Top half of a conductive plug housing, including the nose that enters an SFF-8088 port; 200,000 a year. Datum (mm): x middle, y back from nose tip, z up from nose underside.
- Nose 17.14x5.54x28.5. Port rails 1.0 thick, 16.14 apart, within z 3.2–4.5; keys 1.0x0.7 at x 0, ±2.4; socket fills the front 6.4.
- Card 13.5 wide, top z 3.14, ending y 33.6.
- Lower shell: seam z 3.4 (y 30) to 6.2 (y 54); toes to hook, underside z 0.71, x 5.65–6.7, y 6.6–8.6.
- Latch wings 18.5x6.8, underside z 9.3, two 2.0 rivets at x ±7.3, centred y 56.5; tongue 6.6 wide over the tab, underside z 10.0, sloping down from y 31 to z 6.74 at y 27.7; barbs x ±4.3, y 25–27, down to z 5.34.
- Tab 6.5x1.0, underside z 8.75, slides 4; slot 2.7 wide, y 52–59; wedge heel (y 32.2, z 7.05) must rise 1.0.
- Return spring 2.3, axis z 7.35, y 40–51.5.
- Ferrule hexagon 7.1, axis z 4.0, y 55.8–63.8; cable jacket 6.5 on the same axis.
- Gasket 0.9 thick at nose root.
- Cable pull 89 N; neighbours at 19.01.

So many grooves and pockets in one conductive piece call for die casting: zinc, nickel plated. Side slides form the guideways and a front slide the mouth.

Guideways 1.35 high have roots 15.64 apart, then 15.94 near the body, so the rails enter loosely and end with 0.10 a side. Over the socket the roof thins from 0.72 to 0.64, and a 0.7 keyway would break through; the three keyways open into a window there. Two lips at the mouth catch the lower shell's toes.

On top, a channel 7.0 wide guides the tab. Its 18° ramp starts 0.65 behind the wedge's heel and 0.05 below it, so 4 mm of travel lifts the wedge 3.35 × tan 18° − 0.05 = 1.04. A well ahead leaves the wedge 0.4 free at home. A post of 2.4 x 3.0 stops the tab, and a pocket 2.6 wide holds the spring. Recesses 7.0 long locate the latch's wings. Ribs press on card and ferrule by 0.04.

CAD program (CadQuery, mm):

```python
"""Upper shell."""

from math import cos, radians, tan
import cadquery as cq

NOSE_W, NOSE_H, NOSE_L, TIP_CHAMFER = 17.14, 5.54, 28.5, 0.25
GUIDE_Z, GUIDE_H, GROOVE_END = 3.19, 1.35, NOSE_L - 0.1
ZONE_A, ZONE_B, ROOT_A, ROOT_B = 18.45, 5.2, 15.64, 15.94  # guideways: lengths, and sizes across their roots
LEAD_L, LEAD_DEPTH = 1.0, 0.3
KEY_W, KEY_PITCH, KEY_DEPTH, KEY_LEAD_W, KEY_LEAD_L = 1.2, 2.4, 0.7, 1.7, 2.4  # keyways 2, 4 and 6
WINDOW_W = 7.2
BORE_W = 13.9
ROOF_Z = 4.14
MOUTH_Z = 4.8
SOCKET_L = 6.4
LIP_X = 5.8
LIP_END = 8.4
LIP_T = 0.75
NIP = 0.04
LEDGE_X = 5.9
LEDGE_Y = 9.0
BODY_W = 18.7
BODY_END = 65.3
TOP = 10.6
CHAMFER = 2.0
EDGE_R = 0.3
SEAM_LOW, SEAM_HIGH, SEAM_KNEE = 3.4, 6.2, 54.0
WALL, END_WALL, DRAFT_OUT, DRAFT_IN, CORE_R, FLOOR_R = 1.2, 1.5, 1.0, 2.5, 0.9, 0.4
ROOM_W, ROOM_Y, ROOM_END = BODY_W - 2 * WALL, NOSE_L + END_WALL, BODY_END - END_WALL
RECESS_L, RECESS_Z, CHANNEL_W, CHANNEL_Z = 7.0, 9.3, 7.0, 8.7
RIVET_X = 7.3
RIVET_Y = 56.5
RIVET_HOLE = 2.15
GRIP_Y, GRIP_END, SADDLE_W, KEEL_W, KEEL_Z = RIVET_Y - 2.1, RIVET_Y + 2.1, 10.0, 9.4, 5.2
RIB_W, CARD_RIBS, FERRULE_RIBS = 0.7, (17.0, 25.0), (56.4, 57.9)  # crush ribs, tight by NIP, and where they lie along the plug
PLAY, FIT = 0.05, 0.15
CARD_T = 1.0
CARD_Z = 2.14
CARD_Y = 0.6
LATCH_T = 0.6
WING_L = 6.8
CATCH_Y = CARD_Y + 26.28
BARB_SPAN = 9.2
SINK, DIMPLE_W, DIMPLE_Y = 0.2, 1.2, CATCH_Y - 1.2  # the barbs stand in dimples in the nose, and so reach under the port's wall wherever the plug lies
ROOT_Y = RIVET_Y - WING_L / 2
TIP_Z = NOSE_H - SINK
TAB_T = 1.0
TAB_Z = CHANNEL_Z + PLAY
TAB_Y = 30.9
RAMP = 18
RAMP_LEAD = 40
RAMP_STEP = 0.05
RAMP_GAP = 0.65
WEDGE_H = 1.7
WEDGE_L = 1.8
WEDGE_R = 0.5
SAG = 0.4  # at home the wedge and the stem hang free by this, so that the tongue doesn't lean on them when the cable is pulled
POST_W, POST_L, POST_Y = 2.4, 3.0, 56.0  # the tab's stop
HEEL_Y, HEEL_Z = TAB_Y + WEDGE_L - WEDGE_R, TAB_Z - WEDGE_H
SPRING_D = 2.3
SPRING_L = 11.5
SPRING_Y = 40.0
SPRING_Z = 7.35
LUG_L = 1.5
POCKET_W = 2.6
GASKET_T = 0.9
GASKET_SEAT = 0.25
CABLE_D, CABLE_Z = 6.5, 4.0
BITE = 0.15
FLARE = 0.5
TUBE_D = 8.0
FERRULE_AF = 7.1
FERRULE_L = 8.0
FERRULE_Y = ROOM_END - FERRULE_L


def prism(width, y0, y1, z0, z1, draft=0.0, r=0.0, x=0.0):
    """A block that has its sizes at z0 and narrows toward z1."""
    plan = cq.Sketch().rect(width, y1 - y0)
    if r:
        plan = plan.vertices().fillet(r).reset()
    block = cq.Workplane("XY").placeSketch(plan).extrude(abs(z1 - z0), taper=draft)
    if z1 < z0:
        block = block.rotate((0, 0, 0), (0, 1, 0), 180)
    return block.translate((x, (y0 + y1) / 2, z0))


def core(width, y0, y1, z0, z1):
    """A room in a casting, with draft and round corners."""
    return prism(width, y0, y1, z0, z1, DRAFT_IN, CORE_R).faces(">Z").edges().fillet(FLOOR_R)


def drafted(points, z0, z1, draft):
    """A block with the plan (x, y) at z0, that narrows toward z1, or widens if the draft is negative."""
    plan = cq.Wire.makePolygon([cq.Vector(x, y, z0) for x, y in points], close=True)
    end = plan.offset2D(-abs(z1 - z0) * tan(radians(draft)), "intersection")[0]
    return cq.Workplane(obj=cq.Solid.makeLoft([plan, end.translate(cq.Vector(0, 0, z1 - z0))], True))


def across(points, width):
    """A side profile (y, z), extruded about the middle plane."""
    return cq.Workplane("YZ").polyline(points).close().extrude(width / 2, both=True)


def hexagon(flats, y0, y1):
    return cq.Workplane("XZ", origin=(0, y1, CABLE_Z)).polygon(6, flats / cos(radians(30))).extrude(y1 - y0)


def rod(d, y0, y1):
    return cq.Workplane("XZ", origin=(0, y1, CABLE_Z)).circle(d / 2).extrude(y1 - y0)


def below_seam(front=NOSE_L, reach=20):
    """All under the sloping, stepped joint between the shells."""
    rear = BODY_END + reach
    return across([(front, -reach), (rear, -reach), (rear, CABLE_Z), (ROOM_END - 0.2, CABLE_Z), (ROOM_END - 0.9, SEAM_HIGH),
                   (SEAM_KNEE, SEAM_HIGH), (ROOM_Y, SEAM_LOW), (front, SEAM_LOW)], BODY_W + 2 * reach)


def cable_seat(end_play=0.0, rear=BODY_END + 1):
    """The way for the cable with its flared exit, and the hexagon that holds the ferrule against pull, push and twist.
    Two ribs beside the rivets pinch the ferrule all round, and so earth the braid to both shells."""
    r = CABLE_D / 2 - BITE
    flare = cq.Workplane(obj=cq.Solid.makeCone(r, r + FLARE, FLARE, cq.Vector(0, BODY_END - FLARE, CABLE_Z), cq.Vector(0, 1, 0)))
    seat = hexagon(FERRULE_AF + 0.2, FERRULE_Y - 0.1, ROOM_END + end_play)
    for y in FERRULE_RIBS:
        seat = seat.cut(hexagon(TUBE_D, y - RIB_W / 2, y + RIB_W / 2))
    seat = seat.union(hexagon(FERRULE_AF - 2 * NIP, FERRULE_Y, GRIP_END))
    return [rod(2 * r, GRIP_Y - 1, BODY_END), flare, rod(2 * (r + FLARE), BODY_END, rear), seat]


def gasket_groove():
    front = NOSE_L - GASKET_T - PLAY
    return prism(BODY_W, front, NOSE_L, -1, NOSE_H + 1).cut(
        prism(NOSE_W - 2 * GASKET_SEAT, front, NOSE_L, GASKET_SEAT, NOSE_H - GASKET_SEAT))


def mouth(front=-1.0):
    """The room for the socket, and the undercut over the two lips: what the front slide forms."""
    length, height = LIP_END - front, MOUTH_Z - LIP_T
    growth = 2 * length * tan(radians(0.7))
    room = (
        cq.Workplane("XZ", origin=(0, LIP_END, LIP_T + height / 2))
        .rect(BORE_W, height)
        .workplane(offset=length)
        .rect(BORE_W + growth, height + growth)
        .loft(ruled=True)
    )
    return room.cut(prism(NOSE_W, SOCKET_L, NOSE_L, ROOF_Z, NOSE_H))


# body, with its chamfered front
shell = (
    prism(BODY_W, NOSE_L, BODY_END, SEAM_LOW, TOP, DRAFT_OUT)
    .faces(">Z").edges("<Y").chamfer(CHAMFER)
    .edges("not <Z").fillet(EDGE_R)
)
# nose
nose = prism(NOSE_W, 0, NOSE_L + 0.5, 0, NOSE_H).faces("<Y").edges().chamfer(TIP_CHAMFER)
shell = shell.union(nose).cut(below_seam())
# the nose's walls run on into the lower shell, and centre it
shell = shell.union(prism(ROOM_W - 0.4, NOSE_L - 0.5, NOSE_L + 5, ROOF_Z, 0.1, DRAFT_IN))
# rooms, and the keel under the channel
room_walls = (ROOM_Y + 0.6, ROOT_Y - WALL, RIVET_Y + RECESS_L / 2 + 1, ROOM_END)
shell = (
    shell.cut(prism(BORE_W, -1, NOSE_L + 7, 0, ROOF_Z, DRAFT_IN))
    .cut(core(BORE_W - 0.3, room_walls[0], NOSE_L + 9, SEAM_LOW, RECESS_Z))
    .cut(core(ROOM_W, NOSE_L + 5.5, room_walls[1], SEAM_LOW, RECESS_Z))
    .cut(core(ROOM_W, room_walls[2], room_walls[3], SEAM_LOW, RECESS_Z))
)
keel = prism(KEEL_W, ROOM_Y - 0.4, SPRING_Y - LUG_L, RECESS_Z + 0.2, KEEL_Z, DRAFT_IN).union(
    prism(KEEL_W, TAB_Y, ROOM_END + 0.5, RECESS_Z + 0.2, CHANNEL_Z - WALL, DRAFT_IN))
# round the keel's roots, along the ceilings and at the rooms' end walls
shell = (
    shell.union(keel)
    .edges(cq.selectors.BoxSelector((-KEEL_W / 2 - 0.1, ROOM_Y, KEEL_Z - 0.1),
                                    (KEEL_W / 2 + 0.1, ROOM_END, RECESS_Z + 0.1), boundingbox=True))
    .filter(lambda e: e.Center().z > RECESS_Z - 0.1 or min(abs(e.Center().y - y) for y in room_walls) < 0.8)
    .fillet(EDGE_R)
)
# the spring's housing, with round roots under the keel
housing_w = POCKET_W + 2 * WALL
shell = (
    shell.union(prism(housing_w, TAB_Y, SPRING_Y + SPRING_L + WALL, RECESS_Z + 0.2, KEEL_Z, DRAFT_IN))
    .edges(cq.selectors.BoxSelector((-housing_w / 2, SPRING_Y, CHANNEL_Z - WALL - 0.1),
                                    (housing_w / 2, SPRING_Y + 10, CHANNEL_Z - WALL + 0.1)))
    .fillet(EDGE_R)
)
# saddle over the cable, ledges with ribs that clamp the card, and lips under the lower shell's toes
shell = shell.union(prism(SADDLE_W, GRIP_Y, GRIP_END, SEAM_HIGH + 0.1, CABLE_Z + 0.1, DRAFT_IN))
for way in cable_seat(FIT):
    shell = shell.cut(way)
for side in (-1, 1):
    x, card = side * (LEDGE_X + 0.5), CARD_Z + CARD_T
    shell = shell.union(prism(2, LEDGE_Y, ROOM_Y, ROOF_Z + 0.1, card + FIT, DRAFT_IN, x=x))
    for y in CARD_RIBS:
        shell = shell.union(prism(1.6, y - RIB_W / 2, y + RIB_W / 2, card + 2 * FIT, card - NIP, DRAFT_IN, x=x))
    shell = shell.union(prism(1.6, SOCKET_L, LIP_END, 0, LIP_T, x=side * (LIP_X + 0.8)))
shell = shell.cut(mouth())
# guideways for the port's rails
guideway = (
    cq.Workplane("XY", origin=(0, 0, GUIDE_Z))
    .polyline([(ROOT_A / 2 - LEAD_DEPTH, 0), (NOSE_W, 0), (NOSE_W, GROOVE_END), (ROOT_B / 2, GROOVE_END),
               (ROOT_B / 2, GROOVE_END - ZONE_B), (ROOT_A / 2, ZONE_A), (ROOT_A / 2, LEAD_L)])
    .close()
    .extrude(GUIDE_H)
)
shell = shell.cut(guideway).cut(guideway.mirror("YZ"))
# three keyways with their lead-ins, and the window where they break through the thin roof
half_key = [(KEY_W / 2, 0), (KEY_W / 2, SOCKET_L), (KEY_LEAD_W / 2, SOCKET_L), (KEY_W / 2, SOCKET_L + KEY_LEAD_L), (KEY_W / 2, GROOVE_END)]
key = half_key + [(-x, y) for x, y in reversed(half_key)]
for k in (-1, 0, 1):
    shell = shell.cut(drafted([(x + k * KEY_PITCH, y) for x, y in key], NOSE_H, NOSE_H - KEY_DEPTH, DRAFT_OUT * 1.5))
edge = KEY_PITCH + KEY_LEAD_W / 2
half_window = [(WINDOW_W / 2, 0), (edge, KEY_LEAD_L), (edge, SOCKET_L)]
window = half_window + [(-x, y) for x, y in reversed(half_window)]
shell = shell.cut(drafted(window, ROOF_Z, NOSE_H, -DRAFT_IN))
# the gasket's groove and the barbs' dimples
shell = shell.cut(gasket_groove())
for side in (-1, 1):
    shell = shell.cut(prism(DIMPLE_W, DIMPLE_Y, GROOVE_END, NOSE_H, TIP_Z, 10, x=side * (BARB_SPAN - LATCH_T) / 2))
# channel for tab and latch: a well under the wedge, the ramp with its steeper lead, and the spring's pocket
y, z, well, floor = HEEL_Y + RAMP_GAP, HEEL_Z - RAMP_STEP, HEEL_Z - SAG, TAB_Z - SAG
ramp = [(y - (z - well) / tan(radians(RAMP_LEAD)), well), (y, z), (y + (floor - z) / tan(radians(RAMP)), floor), (ROOT_Y - 1, CHANNEL_Z)]
channel = across([(NOSE_L - 1, well), *ramp, (BODY_END + 1, CHANNEL_Z), (BODY_END + 1, TOP), (NOSE_L - 1, TOP)], BODY_W)
shell = shell.cut(channel.intersect(prism(CHANNEL_W + 0.1, NOSE_L - 2, BODY_END + 2, TOP, NOSE_H, DRAFT_OUT * 1.5)))
pocket = prism(POCKET_W, SPRING_Y - LUG_L - 2 * FIT, SPRING_Y + SPRING_L + PLAY, CHANNEL_Z, SPRING_Z - SPRING_D / 2 - PLAY, DRAFT_OUT * 1.5)
shell = shell.cut(pocket.faces("<Z").edges("|Y").fillet(FLOOR_R))
# recesses that locate the latch's wings, the tab's stop post and the cored rivet holes
shell = shell.cut(prism(BODY_W + 1, RIVET_Y - RECESS_L / 2, RIVET_Y + RECESS_L / 2, TOP, RECESS_Z, DRAFT_IN))
post = prism(POST_W, POST_Y, POST_Y + POST_L, CHANNEL_Z, TAB_Z + TAB_T + 0.1, DRAFT_OUT)
shell = shell.union(post.edges("not(<Z or >Z)").fillet(EDGE_R))
for x in (-RIVET_X, RIVET_X):
    shell = shell.cut(cq.Workplane(obj=cq.Solid.makeCone(
        RIVET_HOLE / 2 + 4 * tan(radians(DRAFT_IN)), RIVET_HOLE / 2, 4, cq.Vector(x, RIVET_Y, RECESS_Z - 4), cq.Vector(0, 0, 1))))

result = shell
```
